- Closes the pod of a spinning toy core and fixes the motor's distance from the propeller's gear.
- Datum: core axis, z 0 at the ball's seam.
- Motor: 8.5 mm can, 5 g, axis 6.0 mm out at -113°, front face at z 2.4, nose 3.8 x 0.6 mm. Its pinion, 3.6 mm across, turns above z 5.1.
- Axle: 1.5 mm, through the centre. A 3.5 mm shim under the gear sits at z 5.1.
- Pod: two posts, tops at z 1.4, at (9.5, -5.5) and (-10.8, 0), for 1.4 x 6 mm screws with 2.5 mm heads seated at z 3.1.
- Vane hub: top at z 1.5, bore radius 13.6 mm, six 2.4 mm cooling slots at -7, 21, 113, 141, 233 and 261°.
- Cell: outer face at y 9.1, top at z 3.7.
- Load: at 2,600 rpm the motor pulls outward with 2.2 N; its torque peaks at 2.6 mN m.
- 300,000 a year.

Gear mesh is the point of this piece, so axle and motor nose are located in the same moulding: a 1.49 mm bore and a 3.9 mm collar, 6.0 mm apart. It is moulded in PP with 0.8 mm walls.

The motor's can pushes up into a seat with three crush ribs, which are 0.2 mm tight on the diameter and hold it against torque. The seat is open toward the axle, so it can spring as the can goes in. A rib beside the cell stops 0.2 mm from its outer face and backs its upper edge. Its outer end is 12.8 mm from the core axis, just inside the spigot's wall. Run on to the middle of that wall, at 13.1 mm, the rib's root would poke 0.12 mm out through the lid's round shoulder.

A spigot, 13.5 mm in radius, centres the lid in the vane hub, and the rim closes down on it. Six slots in the shoulder line up with the hub's. A small boss raises the shim to z 5.1, clear of the deck at 4.9. Half round the pinion stands a guard, up to z 6.4. The screw heads lie sunk in wells.

The part in build123d (millimetres):

```python
"""Pod lid."""

from math import cos, radians, sin, tan
from build123d import *

DRAFT = 1.0
BORE_DRAFT = 0.7
CLEAR_D = 1.5
WELL_D = 2.65
WALL = 0.8
AXLE_D = 1.5
AXLE_GRIP = 0.01
MODULE = 0.3
PINION_TEETH = 10
GEAR_TEETH = 30
CENTRES = MODULE * (PINION_TEETH + GEAR_TEETH) / 2
MOTOR_ANGLE = -113  # turned away from the light strip on the core's +x side, whose weight it balances
MOTOR_Z = 2.4  # low enough that its centre of mass is nearly level with the cell's
MOTOR_D = 8.5
MOTOR_NOSE_D = 3.8
THRUST_Z = 5.1
SHIM_D = 3.5
CELL_T = 7.0
CELL_Y = 2.1
CELL_PLAY = 0.2  # from its outer face to the rib
HUB_IN = 13.4
HUB_TOP = 1.5
VENT_PAIRS = (7, 127, 247)
VENTS = [centre + side for centre in VENT_PAIRS for side in (-14, 14)]
VENT_W = 2.4
VENT_IN = 11.0
LID_R, DECK_Z, DECK_R, LID_SKIRT_Z = 14.3, 4.9, 10.8, -0.2
LID_RIB_W, LID_RIB_IN, LID_RIB_H = 2.2, 11.6, 0.3
LID_SCREWS = [(9.5, -5.5), (-10.8, 0)]
LID_SEAT_Z, LID_POST_Z = 3.1, 1.4
MOTOR_SEAT_Z, MOTOR_GRIP, CRUSH_RIB_D, CRUSH_RIB_Z = -3.5, 0.2, 0.8, -1.5
RIB_T = 1.0
GUARD_R, GUARD_TOP = 3.6, 6.4


def polar(r, angle):
    return r * cos(radians(angle)), r * sin(radians(angle))


def slope(angle):
    return tan(radians(angle))


def taper_pin(d, z0, z1, at=((0, 0),), draft=BORE_DRAFT, mode=Mode.ADD):
    """Bosses or cored holes in the part being built: d across at z0, narrowing toward z1."""
    far = d / 2 - abs(z1 - z0) * slope(draft)
    with Locations(*[(x, y, (z0 + z1) / 2) for x, y in at]):
        if not draft:
            Cylinder(d / 2, abs(z1 - z0), mode=mode)
        else:
            Cone(*((d / 2, far) if z1 > z0 else (far, d / 2)), abs(z1 - z0), mode=mode)


def wells(seat_z, mouth_z, at, draft=BORE_DRAFT):
    """Counterbores for screw heads, which widen from the seat."""
    with BuildPart(mode=Mode.PRIVATE) as part:
        taper_pin(WELL_D + 2 * abs(mouth_z - seat_z) * slope(draft), mouth_z, seat_z, at, draft)
    return part.part


def profile(*outlines):
    """Closed outlines of (radius, height), ready to revolve."""
    return Sketch([Face(Wire.make_polygon([(r, 0, z) for r, z in points])) for points in outlines])


def faceted(low, high):
    """The solid between two outlines with as many corners, joined by plane faces."""
    sides = [(low[k - 1], low[k], high[k], high[k - 1]) for k in range(len(low))]
    return Solid(Shell([Face(Wire.make_polygon(corners)) for corners in (low, high, *sides)])).fix()


def tapered_block(x0, x1, width, z0, z1, draft=DRAFT):
    """A rib along x, full size at z0 and narrowing toward z1."""
    less = abs(z1 - z0) * slope(draft)
    return faceted(*[[(x0 + d, d - width / 2, z), (x1 - d, d - width / 2, z), (x1 - d, width / 2 - d, z), (x0 + d, width / 2 - d, z)] for z, d in ((z0, 0), (z1, less))])


def guide_rib(x0, x1, z0, z1, ledge_z=None):
    """A rib along x, with its root at z0. Its edge at x0 locates a part, which comes in over the chamfer at z1 and may stand on a ledge."""
    way, lean = (1 if z1 > z0 else -1), slope(0.5)
    at = z0 if ledge_z is None else ledge_z
    foot = [(x0, z0)] if ledge_z is None else [(x0 - 1.2 - abs(at - z0) * lean, z0), (x0 - 1.2, at), (x0, at)]
    with BuildPart(mode=Mode.PRIVATE) as part:
        extrude(profile([*foot, (x0 + abs(z1 - at) * lean, z1 - way), (x0 + 0.7, z1), (x1 - abs(z1 - z0) * lean, z1), (x1, z0)]), RIB_T, both=True)
        add(tapered_block(x0 - 3, x1 + 1, RIB_T, z0, z1, 0.5), mode=Mode.INTERSECT)
    return part.part


def vents(z0, z1):
    """The cooling slots over the pod's shoulder, wider at z1."""
    with BuildPart() as part:
        with BuildSketch(Plane.XY.offset(z0)):
            with Locations(*[Rot(0, 0, angle) * Pos(VENT_IN + 2.5, 0) for angle in VENTS]):
                SlotOverall(5, VENT_W)
        extrude(amount=z1 - z0, taper=-DRAFT)
    return part.part


MOTOR_AT = polar(CENTRES, MOTOR_ANGLE)
CEILING = DECK_Z - WALL
CELL_BACK = CELL_Y + CELL_T


def lid_vents():
    return vents(LID_SKIRT_Z - 0.5, DECK_Z + 1)


def lid_dome(proud=0.0):
    with BuildPart(mode=Mode.PRIVATE) as part:
        with BuildSketch(Plane.XZ.rotated((0, 0, 60))):
            with BuildLine():
                TangentArc((DECK_R, DECK_Z + proud), (LID_R + proud, HUB_TOP), tangent=(1, 0))
                Polyline((LID_R + proud, HUB_TOP), (0, HUB_TOP), (0, DECK_Z + proud), (DECK_R, DECK_Z + proud))
            make_face()
        revolve(axis=Axis.Z)
    return part.part


spigot = HUB_IN + 0.1
with BuildPart() as room:
    with BuildSketch(Plane.XZ):
        with BuildLine():
            shoulder = (spigot - WALL - 0.05, HUB_TOP + 0.9)
            TangentArc((DECK_R, CEILING), shoulder, tangent=(1, 0))
            Polyline(shoulder, (spigot - WALL, LID_SKIRT_Z), (0, LID_SKIRT_Z), (0, CEILING), (DECK_R, CEILING))
        make_face()
    revolve(axis=Axis.Z)
    taper_pin(WELL_D + 2 * WALL, LID_POST_Z, DECK_Z, LID_SCREWS, draft=0, mode=Mode.SUBTRACT)
with BuildPart() as seat:
    # Open toward the axle, it springs apart as three crush ribs grip the motor's can. The collar in it takes the motor's nose.
    taper_pin(MOTOR_D + 2 * WALL + 0.4, CEILING, MOTOR_SEAT_Z, [MOTOR_AT], draft=DRAFT)
    taper_pin(MOTOR_D + 0.3, MOTOR_SEAT_Z, CEILING, [MOTOR_AT], mode=Mode.SUBTRACT)
    ribs = [tuple(Vector(MOTOR_AT) + Vector(polar((MOTOR_D - MOTOR_GRIP + CRUSH_RIB_D) / 2, MOTOR_ANGLE + turn)))[:2] for turn in (0, 120, 240)]
    taper_pin(CRUSH_RIB_D, CEILING, CRUSH_RIB_Z, ribs, draft=0)
    taper_pin(CRUSH_RIB_D, CRUSH_RIB_Z, CRUSH_RIB_Z - 1, ribs, draft=15)
    with Locations(Rot(0, 0, MOTOR_ANGLE)):
        add(tapered_block(-3, 3, 4.8, MOTOR_SEAT_Z - 1, DECK_Z), mode=Mode.SUBTRACT)
    taper_pin(MOTOR_NOSE_D + 2 * WALL, CEILING, MOTOR_Z + 0.1, [MOTOR_AT], draft=0)
with BuildPart() as beads:
    with BuildSketch(Plane.XY.offset(HUB_TOP)):
        with Locations(*[Rot(0, 0, angle) * Pos(LID_RIB_IN + 2.5, 0) for angle in VENT_PAIRS]):
            SlotOverall(5, LID_RIB_W)
    extrude(amount=DECK_Z, taper=DRAFT)
    add(lid_dome(LID_RIB_H), mode=Mode.INTERSECT)
with BuildPart() as part:
    add([lid_dome(), beads.part])
    revolve(profile([(0, HUB_TOP), (spigot, HUB_TOP), (spigot, LID_SKIRT_Z + 0.3), (spigot - 0.15, LID_SKIRT_Z), (0, LID_SKIRT_Z)]).faces(), Axis.Z)
    add(room.part, mode=Mode.SUBTRACT)
    add(seat.part)
    # This rib backs the cell's upper edge. It ends just inside the spigot's wall, so that its root stays within the round shoulder.
    add(guide_rib(CELL_BACK + CELL_PLAY, spigot - WALL + 0.1, CEILING + 0.1, LID_SKIRT_Z).rotate(Axis.Z, 90))
    taper_pin(SHIM_D - 0.2, DECK_Z, THRUST_Z, draft=0)
    with BuildSketch(Plane.XY.offset(DECK_Z)):
        with Locations(MOTOR_AT):
            SlotArc(Edge.make_circle(GUARD_R, start_angle=MOTOR_ANGLE - 95, end_angle=MOTOR_ANGLE + 95), WALL)
    extrude(amount=GUARD_TOP - DECK_Z, dir=(0, 0, 1))
    with BuildPart(mode=Mode.SUBTRACT):
        taper_pin(MOTOR_NOSE_D + 0.1, MOTOR_Z - 1, DECK_Z + 1, [MOTOR_AT], draft=0)
        taper_pin(AXLE_D - AXLE_GRIP, CEILING - 1, THRUST_Z + 1, draft=0)
        add(wells(LID_SEAT_Z, DECK_Z + 1, LID_SCREWS))
        taper_pin(CLEAR_D, DECK_Z, LID_POST_Z - 1, LID_SCREWS, draft=0)
    add(lid_vents(), mode=Mode.SUBTRACT)

result = part.part
```
